A quick-release wrist turns on this ring, which ties its moving pieces together. Heights are from the hand's end face. The ring runs on an 18.88 mm aluminium hub and must enter a 36 mm socket. A steel click ring, 27.5 mm in bore, lies between 0.1 and 3.2 mm and is pinned by three 1.5 mm roll pins at 16.5 mm radius, at 60, 165 and 300 degrees. Inside it slides a loose quarter-ring, 3 mm thick, 21.7 to 27.2 mm across. A ball cage, 31.2 mm in bore, sits from 5.4 mm upward and is tied by four 2 mm dowels at 12 mm radius, the first at 55.4 degrees, 90 degrees apart. The one at 145.4 degrees is longer: it reaches down to 1.8 mm and stops the quarter-ring. A lock ring starts at 6.6 mm. Its 2 mm pin, at 12 mm radius, must move from 75.7 to 84.7 degrees against a spring 2.4 mm across and 7.5 mm long. The clicks take up to 3.3 N m. 800 a year.

The ring is turned from 7075 and hard anodised, because it runs on an aluminium hub. Pilot and bore are cut in one chucking, so the cage stays true to the hub.

From the hand's side, a 21.4 mm spigot is the inner wall of the quarter-ring's channel. A 35.9 mm flange carries the click ring on one face and the cage on the other. A 31.12 mm pilot centres the cage. The body ends at 6.5 mm, 0.1 mm below the lock ring.

The lock pin moves in a curved slot 2.5 mm wide, whose ends limit it to 9 degrees. Its spring lies in a pocket at 103 degrees to the radius, which leaves 0.87 mm of wall to the bore and 0.83 mm to the pilot. A cross cut gives the spring a flat seat.

At 3.3 N m each roll pin takes 67 N.

CAD program (CadQuery, mm):

```python
"""Coupling body. The hand's end face is at z = 9.6, and z runs out of the hand."""

import math
import cadquery as cq

PRESS = 0.02  # interference of press fits
RUN = 0.04  # play of turned running fits, off the shaft
END_PLAY = 0.1
SMALL_PIN = 2
WRIST_RANGE = 230
HUB_D = 19
NECK_END = 9.6
RING_END = 12.8
COLLAR_END = 15
COUPLING_START = NECK_END + END_PLAY
CAGE_D = 35.9
BALLS = 20
BALL_Z = 17.2
LOCK_D = 31
LOCK_T = 2
LOCK_TURN = 180 / BALLS
CAGE_BORE = LOCK_D + 0.2
COUPLING_END = BALL_Z - LOCK_T / 2 - END_PLAY
RELEASE_AT = 345
DOG_SPAN = 90
DOG_SPIGOT = 21.4
LOCK_SPRING_D = 2.4
LOCK_WIRE = 0.4
LOCK_FITTED = 7.5
LOCK_SPRING_ANGLE = 103  # from the radius; the spring's seat lies midway between the running bore and the cage's pilot
DOWELS = 4
INDEX_R = 16.5
RING_PIN = 1.5
RING_PIN_ANGLES = (60, 165, 300)
STOP_R = 12
STOP_GROOVE = 2.5


def polar(r, angle):
    return r * math.cos(math.radians(angle)), r * math.sin(math.radians(angle))


def revolved(profile):
    """A turned piece from its half section, as (diameter, z)."""
    return (
        cq.Workplane("XZ")
        .polyline([(d / 2, z) for d, z in profile])
        .close()
        .revolve(360, (0, 0), (0, 1))
    )


def groove_ends(r, start, sweep, width, pin=SMALL_PIN):
    """The angles of the end centres of a groove in which a pin travels through sweep."""
    spare = math.degrees((width - pin) / 2 / r)
    return start + spare, start + sweep - spare


def arc_groove(r, ends, width, z0, z1):
    a0, a1 = ends
    middle = (a0 + a1) / 2
    inner, outer = r - width / 2, r + width / 2
    return (
        cq.Workplane("XY", origin=(0, 0, z0))
        .moveTo(*polar(outer, a0))
        .threePointArc(polar(outer, middle), polar(outer, a1))
        .tangentArcPoint(polar(inner, a1), relative=False)
        .threePointArc(polar(inner, middle), polar(inner, a0))
        .tangentArcPoint(polar(outer, a0), relative=False)
        .close()
        .extrude(z1 - z0)
    )


CAGE_SEAT = CAGE_BORE - 2 * RUN  # before anodising
COUPLING_SPIGOT = [(DOG_SPIGOT - 0.4, COUPLING_START), (DOG_SPIGOT, COUPLING_START + 0.2), (DOG_SPIGOT, RING_END), (CAGE_D, RING_END)]
COUPLING_PILOT = [(CAGE_SEAT - 0.8, COUPLING_END), (CAGE_SEAT, COUPLING_END - 0.4), (CAGE_SEAT, COLLAR_END), (CAGE_D, COLLAR_END)]
PIN_HALF, ROLL_PIN_HALF = (math.degrees(math.asin(r / STOP_R)) for r in (SMALL_PIN / 2, SMALL_PIN / 2 + PRESS))
DOG_START = -WRIST_RANGE / 2 - PIN_HALF - DOG_SPAN  # the quarter-ring rests against the long dowel all through the working range
DOG_TRAVEL = RELEASE_AT - 360 + PIN_HALF - DOG_START
RELEASE_PIN_ANGLE = DOG_START + DOG_SPAN + DOG_TRAVEL + ROLL_PIN_HALF - LOCK_TURN
DOWEL_ANGLES = [DOG_START - PIN_HALF + 360 * k / DOWELS for k in range(DOWELS)]
RELEASE_SLOT_ENDS = groove_ends(STOP_R, RELEASE_PIN_ANGLE, LOCK_TURN, STOP_GROOVE)
LOCK_SPRING = cq.Location(
    (*polar(STOP_R, RELEASE_PIN_ANGLE), COUPLING_END - STOP_GROOVE / 2), (0, 0, 1), RELEASE_PIN_ANGLE + LOCK_SPRING_ANGLE
) * cq.Location((SMALL_PIN / 2, 0, 0))  # x runs along it from the release pin

# spring pocket, with a cross cut for a flat seat
spring_pocket = (
    cq.Workplane(cq.Plane(LOCK_SPRING))
    .pushPoints([((LOCK_FITTED - SMALL_PIN / 2) / 2, 0)])
    .slot2D(LOCK_FITTED + SMALL_PIN / 2, STOP_GROOVE)
    .extrude(STOP_GROOVE / 2, both=True)
    .pushPoints([(LOCK_FITTED - STOP_GROOVE / 2, 0)])
    .slot2D(LOCK_SPRING_D - LOCK_WIRE + STOP_GROOVE, STOP_GROOVE, 90)
    .extrude(STOP_GROOVE / 2, both=True)
)

coupling = (
    revolved([(HUB_D + 1, COUPLING_START), *COUPLING_SPIGOT, *COUPLING_PILOT[::-1], (HUB_D, COUPLING_END), (HUB_D, COUPLING_START + 0.5)])
    .cut(arc_groove(STOP_R, RELEASE_SLOT_ENDS, STOP_GROOVE, RING_END, COUPLING_END))
    .cut(spring_pocket)
    .copyWorkplane(cq.Workplane("XY", origin=(0, 0, COUPLING_END)))
    .pushPoints([polar(STOP_R, a) for a in DOWEL_ANGLES])
    .hole(SMALL_PIN - PRESS)
    .pushPoints([polar(INDEX_R, a) for a in RING_PIN_ANGLES])
    .hole(RING_PIN)
)

result = coupling
```
